- A step in the reduction gearbox of a small floor robot: 3:1 in and 3:1 out, on one shaft that also drives the brushes.
- Datum: z 0 is 0.2 above the lower bearing's face; z runs up the shaft.
- Driven by a 12-tooth acetal pinion, profile shift +0.3, z −0.7 to 3.3, centres 12 apart.
- Drives a 36-tooth acetal gear, shift −0.3, z 3.7 to 6.7, centres also 12 apart.
- Both mates: module 0.5, pressure angle 20°.
- Shaft: Ø2 below z 0, a knurled Ø2.2 seat to z 7, then a Ø3 shoulder. The gear must turn with it.
- 333 rpm in grease. A stalled motor puts 140 mN m on the 36-tooth output gear.
- 200,000 a year.

Both ratios are 3:1 at 12 mm centres, so one moulding carries 36 teeth and, above them, 12. Nylon is chosen to run against the two acetal mates.

Twelve plain teeth would be undercut at the root. A shift of +0.3 avoids that, and the large gear takes −0.3 to suit its own pinion. The small teeth are 4 mm long, so they cover the output gear's full 3 mm with some to spare at both ends.

In a stall they carry 140 / 9 = 15.6 N. Over 3 mm of face, with a form factor of 0.3, that is about 35 MPa, which nylon stands for a short time.

The large gear's web is recessed to 1.5 mm, closer to the thickness of the teeth, so it shrinks evenly and stays round. The bore is 0.04 mm under the seat, and the gear is pressed up to the shoulder over 7 mm of knurl. Both rows of teeth form in one half of the injection mould.

The part in CadQuery (millimetres):

```python
"""Third gear."""

from math import acos, cos, degrees, pi, radians, sin, tan
import cadquery as cq

MODULE, PRESSURE, BACKLASH, SHIFT = 0.5, radians(20), 0.1, 0.3
PINION = 12
WHEEL = 36
FACE = 3
PINION_FACE = 4
TAKE_OFF_SEAT_D = 2.2
PRESS = 0.04


def polar(r, angle):
    return r * cos(radians(angle)), r * sin(radians(angle))


def turn(*corners):
    """A profile of (radius, z) revolved about z."""
    return cq.Workplane("XZ").polyline(corners).close().revolve(360, (0, 0), (0, 1))


def bore(d, z0, z1, lead=0.3):
    """A hole from z0 up to z1 with a lead-in at z0."""
    r = d / 2
    return turn((0, z0), (r + lead, z0), (r, z0 + lead), (r, z1), (0, z1))


def half_tooth(module, teeth, shift, r):
    """Half the angle that an involute tooth fills at radius r."""
    lean = acos(min(module * teeth / 2 * cos(PRESSURE) / r, 1))
    thick = module * (pi / 2 + 2 * shift * tan(PRESSURE)) - BACKLASH / 2
    return thick / (module * teeth) + tan(PRESSURE) - PRESSURE - tan(lean) + lean


def flank(module, teeth, shift, addendum=1, dedendum=1.25):
    """(radius, half angle) from root to tip: the root, then five points of the involute."""
    pitch = module * teeth / 2
    root, tip = pitch + module * (shift - dedendum), pitch + module * (shift + addendum)
    start = max(pitch * cos(PRESSURE), root + 0.15 * module)
    return [(r, half_tooth(module, teeth, shift, max(r, start))) for r in [root] + [start + (tip - start) * (k / 4) ** 1.5 for k in range(5)]]


def spur(teeth, shift, phase=0, z=0):
    """A spur gear's outline at height z; with phase 0.5 a gap lies on x."""
    side = flank(MODULE, teeth, shift)
    sketch = cq.Workplane("XY", origin=(0, 0, z))
    for k in range(teeth):
        rise, fall = ([polar(r, 360 * (k + phase) / teeth + s * degrees(a)) for r, a in side] for s in (-1, 1))
        sketch = sketch.lineTo(*rise[0]) if k else sketch.moveTo(*rise[0])
        sketch = (
            sketch.lineTo(*rise[1])
            .spline(rise[2:], includeCurrent=True)
            .lineTo(*fall[-1])
            .spline(fall[-2:0:-1], includeCurrent=True)
            .lineTo(*fall[0])
        )
    return sketch.close()


def gear_wheel(hub_d):
    """A 36-tooth wheel on z = 0, its web thinned from below between hub and rim."""
    web = turn((hub_d / 2, 0), (6.9, 0), (6.8, FACE - 1.5), (hub_d / 2 + 0.1, FACE - 1.5))
    return spur(WHEEL, -SHIFT, 0.5).extrude(FACE).cut(web)


bore_d = TAKE_OFF_SEAT_D - PRESS

result = (
    gear_wheel(4.4)
    .union(spur(PINION, SHIFT, z=FACE).extrude(PINION_FACE))
    .cut(bore(bore_d, 0, FACE + PINION_FACE, 0.2))
)
```
